This is the load-carrying middle of a pool cleaner's wheel, between the axle's bushes and the rim.

Zero is the outer face of the inner bush's flange; z runs outward along the axle.
- Two plain bushes, 16.08 across and 6.5 long, are pressed in from the ends. Their flanges are 21 across and 1.5 thick, with outer faces at z 0 and 38.7. The axle, 12.7 across, passes through the hub.
- The PP rim has a 151 recess, entered from the inner side, and a flange over radius 68.4 to 75.5 whose inner face is at z 34. The two are to be welded.
- A cap snaps on from outside. It has four ledges at 90°, upper faces at z 41.3, inner edges of their slots at radius 46.5, for catches up to 10.4 wide.

Each wheel may carry 125 N and takes side knocks. Water must drain from behind the cap. Chlorinated water; 80,000 a year.

Welding to a PP rim settles the material: PP, which also bends well enough for snap hooks.

The web is 2.5 thick, at z 31.5 to 34, so its outer face lies on the rim's flange. The hub runs from z 1.5 to 37.2 and the bushes sit at its ends, as far apart as possible, to resist a wheel's tilt. As the web lies near one end of the hub, eight 1.8 mm ribs brace it. They are deepest at the hub, where a side knock bends most.

Four hooks, 10 wide, rise just outside radius 46.5. Their barbs sit at z 41.5, which gives 0.2 mm of play over the cap's ledges. A window in the web under each barb lets a blade of the mould form it, so no slide is needed.

Four 22 mm holes between the hooks drain the cap.

The model, in build123d:

```python
"""Wheel disc."""

from build123d import *

SLIGHT = 0.6
SLOTS = 4
SLOT_R = 51.5
SLOT_W = 10
HUB_L = 38.7
WEB_Z = (31.5, 34)
DISC_R = 75.5
DISC_RIBS = 8
HOOK_W = 10
HOOK_CATCH = 41.3
HOOK_PLAY = 0.2
BUSH_D = 16
BUSH_L = 6.5
BUSH_FLANGE = 1.5
ADD, CUT, KEEP = Mode.ADD, Mode.SUBTRACT, Mode.INTERSECT
FRONT = Plane.XZ  # x is the radius, y runs outward along the axle


def span(width, middle=0):
    return middle - width / 2, middle + width / 2


def outline(corners, grow=0):
    """A polygon as a sketch; a third number rounds that corner."""
    with BuildSketch() as s:
        Polygon(*[c[:2] for c in corners], align=None)
        for c in corners:
            if len(c) > 2:
                fillet(s.vertices().sort_by_distance((*c[:2], 0))[0], c[2])
        if grow:
            offset(amount=grow, kind=Kind.INTERSECTION)
    return s.sketch


def oblong(xs, ys, r=0, grow=0):
    (x0, x1), (y0, y1) = sorted(xs), sorted(ys)
    corners = ((x0 - grow, y0 - grow), (x1 + grow, y0 - grow), (x1 + grow, y1 + grow), (x0 - grow, y1 + grow))
    return outline([(*c, r + grow) if r else c for c in corners])


def rise(sketch, start, end, draft=0, plane=Plane.XY, mode=ADD):
    """Extrudes a sketch along the plane's z from start to end, narrowing by draft."""
    faces = [plane.offset(start) * f for f in sketch.faces()]
    extrude([f if end > start else -f for f in faces], abs(end - start), taper=draft, mode=mode)


def block(xs, ys, zs, draft=0, r=0, plane=Plane.XY, mode=ADD, grow=0):
    rise(oblong(xs, ys, r, grow), *zs, draft, plane, mode)


def turned(profile, plane=Plane.XY, mode=ADD):
    """Revolves corners (radius, height) about the plane's z."""
    revolve(Plane(plane.origin, plane.x_dir, -plane.y_dir) * outline(profile), Axis(plane.origin, plane.z_dir), mode=mode)


def around(shape, count, start=0):
    return [Rot(0, 0, start + k * 360 / count) * shape for k in range(count)]


HOOK_R = SLOT_R - SLOT_W / 2

(w0, w1), seat, (z0, z1) = WEB_Z, BUSH_D / 2, (BUSH_FLANGE, HUB_L - BUSH_FLANGE)
bore = ((seat, BUSH_L - 3.4), (seat, BUSH_L - 0.5), (seat - 0.4, BUSH_L + 1))
with BuildPart() as hook:
    barb, tip = HOOK_CATCH + HOOK_PLAY, HOOK_CATCH + 2.7
    rise(outline([(HOOK_R + 0.25, w1), (HOOK_R + 2.1, w1), (HOOK_R + 1.6, tip), (HOOK_R + 0.6, tip), (HOOK_R - 0.75, barb + 0.5),
            (HOOK_R - 0.75, barb), (HOOK_R + 0.12, barb)]), *span(HOOK_W), plane=FRONT)
with BuildPart() as rib:
    block((seat + 2, DISC_R - 1), span(1.8), (w0 + 0.5, 6), SLIGHT)
    rise(outline([(0, 6), (seat + 4, 6), (DISC_R - 3, w1 - 5.5), (DISC_R, w1 - 5.5), (DISC_R, w1), (0, w1)]), -2, 2, plane=FRONT, mode=KEEP)
with BuildPart() as p:
    turned([(seat + 0.035, z0), (seat + 2.3, z0), (seat + 2.7, w0), (DISC_R - 2.4, w0), (DISC_R - 2.3, w1 - 6),
            (DISC_R - 0.3, w1 - 6), (DISC_R - 0.15, w1 - 3), (DISC_R - 0.15, w1 - 0.5), (DISC_R - 0.6, w1),
            (seat + 2.6, w1), (seat + 2.5, z1), (seat + 0.035, z1), *[(r, z1 - depth) for r, depth in bore], (seat - 0.6, HUB_L / 2), *[(r, z0 + depth) for r, depth in bore[::-1]]])
    add(around(rib.part, DISC_RIBS, 180 / DISC_RIBS))
    add(around(hook.part, SLOTS))
    with BuildSketch(Plane.XY.offset(w0)):  # windows under the barbs, and drains
        with PolarLocations(HOOK_R - 1, SLOTS):
            Rectangle(2.5, HOOK_W + 1)
        with PolarLocations(SLOT_R, SLOTS, 180 / SLOTS):
            Circle(11)
    extrude(amount=w1 - w0, mode=CUT)

result = p.part
```
